We need the housing that hangs under a lid inside a sealed buoy and protects its boards and battery. 1,500 a year.

Take the centre of the lid's underside as datum, x across, y to the back. The lid has an 88 mm square frame with 20 mm corners, and takes four 2.9 mm tapping screws from below at (±18, ±47.3). The whole must pass through a 112 mm round opening, into which two lugs 10 mm wide reach at y = 0, leaving 93.7 mm between them.

Two upright boards, 77 mm wide, with their back faces at y = −20.9 and y = 1, stand on brackets whose feet reach 127.8 mm down; M3 screws from below hold them at (±29.5, −10.75). A battery, 74.4 × 18.6 × 70 mm and 190 g, stands at y = 20 on foam 2.2 mm thick and must not shift when waves throw the buoy about.

Five cables, 3.5 mm thick, come from below and plug in at y = −4.5, 10 mm apart. Their plugs must not feel the cables' pull.

A deep tub with all its openings in the floor can be moulded without slides, parted at the rim. I use ASA with a 2.2 mm wall and 1° of draft. It is 88 mm square at the rim and 83.5 at the bottom, which still leaves 1 mm beside each edge of the boards. The tub is 130 mm high outside.

Four small ears at the rim take the lid's screws and still pass the round opening.

In the floor, ribs 22 mm high fence the battery with 0.75 mm of play at their tops, and two slots let a cable tie hold it down. A window of 48 × 14 mm admits the five plugs and a finger. In front of it, under the floor, hangs a comb whose slots narrow to 3.0 mm. A 3.5 mm cable pressed in is gripped there, so its weight and movement stop at the comb and not at the plug.

The part in build123d (millimetres):

```python
"""Electronics box, as it hangs: z is up, and the lid's underside lies at z = 10 (RING_DECK)."""

import math
from build123d import *

LEAD_D = 3.5
DRAFT = 1
RING_DECK = 10
BOX_W, BOX_R, BOX_H, BOX_WALL = 88, 20, 130, 2.2
BOX_BLEND, BOX_RIB_BLEND = BOX_WALL / 2, BOX_WALL / 4
BOX_FLOOR = RING_DECK - BOX_H + BOX_WALL
EARS = [(x, y) for x in (-18, 18) for y in (-47.3, 47.3)]
EAR_D, EAR_T, EAR_BLEND = 8, 2.4, 0.5
BOX_SCREW = dict(d=2.9, length=9.5, head=5.5, height=2.4, pilot=2.3, clear=3.4, post=7)
PCB_T = 1.6
UPRIGHT_W = 77
MAIN_Y, POWER_Y = -20.9, 1  # back faces of motherboard and power board
BRACKET_Y = (POWER_Y - PCB_T + MAIN_Y) / 2
FLANGE_HOLE = 9
FOOT_SCREWS = [(side * (UPRIGHT_W / 2 - FLANGE_HOLE), BRACKET_Y) for side in (-1, 1)]
LEAD_PORTS, PORT, PORT_Y = [-20, -10, 0, 10, 20], (48, 14), POWER_Y - 5.5
BOX_UNDER, LEAD_BEND = RING_DECK - BOX_H, 13
COMB_L, COMB_T, COMB_H, COMB_GRIP, COMB_Y = 52, 1.2, 19, 0.5, PORT_Y - LEAD_BEND
CELL_D = 18.6
CELL_COUNT = 4
PACK_Y, CRADLE_H, CRADLE_PLAY = 20, 22, 0.75
TIE_W, TIE_T = 4.8, 1.3
M3_CLEAR = 3.6


def tan(angle):
    return math.tan(math.radians(angle))


def level(shape, z):
    """The edges that lie flat at this height."""
    return shape.edges().filter_by(lambda e: all(abs((e @ t).Z - z) < 1e-3 for t in (0, 0.4, 1)))


def peg(d, start, end, draft=DRAFT):
    """A boss or core pin that is d across at start and widens toward end."""
    wide = d / 2 + abs(end - start) * tan(draft)
    with BuildPart() as pin:
        with BuildSketch(Plane.XZ):
            Polygon(*[(0, start), (d / 2, start), (wide, end), (0, end)][:: 1 if end > start else -1], align=None)
        revolve(axis=Axis.Z)
    return pin.part


def block(length, width, radius, start, end, draft=DRAFT):
    """A rib or window core that has these sizes at start and widens toward end."""
    more = abs(end - start) * tan(draft)
    sections = []
    for z, grow in ((start, 0), (end, more)):
        with BuildSketch(Plane.XY.offset(z)) as section:
            RectangleRounded(length + 2 * grow, width + 2 * grow, radius + grow)
        sections.append(section.sketch)
    with BuildPart() as rib:
        loft(sections, ruled=True)
    return rib.part


def box_body(inset):
    less = 2 * (inset + (BOX_H - inset) * tan(DRAFT))
    return block(BOX_W - less, BOX_W - less, BOX_R - less / 2, RING_DECK - BOX_H + inset, RING_DECK)


TIE_Y = CELL_D / 2 + TIE_T / 2


def lead_comb():
    """Strain relief under the floor: each lead is pressed up into a tapered cut-out."""
    half, tip, seat = (LEAD_D - COMB_GRIP) / 2, BOX_UNDER - COMB_H, BOX_UNDER - LEAD_BEND + LEAD_D / 2
    throat = half + (seat - tip) * tan(DRAFT)
    with BuildPart() as comb:
        add(block(COMB_L, COMB_T, 0.5, tip, BOX_UNDER))
        with BuildSketch(Plane.XZ):
            with Locations(*[(x, 0) for x in LEAD_PORTS]):
                Polygon((-throat - 1, tip), (throat + 1, tip), (throat, tip + 1.5), (half, seat), (-half, seat), (-throat, tip + 1.5), align=None)
        extrude(amount=2 * COMB_T, both=True, mode=Mode.SUBTRACT)
    return comb.part


with BuildPart() as cradle, Locations((0, PACK_Y)):  # for the battery: ribs before and behind each end cell, and one at each end
    with GridLocations((CELL_COUNT - 1) * CELL_D, CELL_D + PCB_T + 2 * CRADLE_PLAY, 2, 2):
        add(block(CELL_D + 10, PCB_T, 0.5, BOX_FLOOR + CRADLE_H, BOX_UNDER))
    with GridLocations(CELL_COUNT * CELL_D + 5 + 2 * CRADLE_PLAY, 0, 2, 1):
        add(block(5, PCB_T, 0.5, BOX_FLOOR + CRADLE_H, BOX_UNDER))
with BuildPart() as room:
    add(box_body(BOX_WALL))
    fillet(level(room, BOX_FLOOR), BOX_BLEND)
    add(cradle.part, mode=Mode.SUBTRACT)
    fillet(room.edges(Select.NEW).filter_by(lambda e: e.center().Z < BOX_FLOOR + CRADLE_H - 1), BOX_RIB_BLEND)
with BuildPart() as box:
    add(box_body(0))
    fillet(level(box, BOX_UNDER), BOX_BLEND + BOX_WALL)
    with Locations(*[(x, y - math.copysign(1.5, y)) for x, y in EARS]):
        add(block(EAR_D, EAR_D + 2.6, EAR_D / 2 - 0.1, RING_DECK - EAR_T, RING_DECK))
    fillet(box.edges(Select.NEW).filter_by(lambda e: e.center().Z < RING_DECK - 0.1), EAR_BLEND)
    add(room.part, mode=Mode.SUBTRACT)
    with Locations(*EARS):
        add(peg(BOX_SCREW["clear"], RING_DECK - EAR_T, RING_DECK), mode=Mode.SUBTRACT)
    with Locations(*FOOT_SCREWS):
        add(peg(M3_CLEAR, BOX_FLOOR, BOX_UNDER), mode=Mode.SUBTRACT)
    with Locations((0, POWER_Y - PORT[1] / 2)):  # window for the five cables' plugs, and for a finger
        add(block(*PORT, 2, BOX_FLOOR, BOX_UNDER), mode=Mode.SUBTRACT)
    with Locations((0, COMB_Y)):
        add(lead_comb())
    fillet(level(box, BOX_UNDER).filter_by(lambda e: abs(e.center().Y - COMB_Y) < COMB_T and abs(e.center().X) < COMB_L / 2 + 1), BOX_RIB_BLEND)
    with Locations((0, PACK_Y - TIE_Y), (0, PACK_Y + TIE_Y)):
        add(block(TIE_W + 2, TIE_T + 1, 0.5, BOX_FLOOR, BOX_UNDER), mode=Mode.SUBTRACT)

result = box.part
```
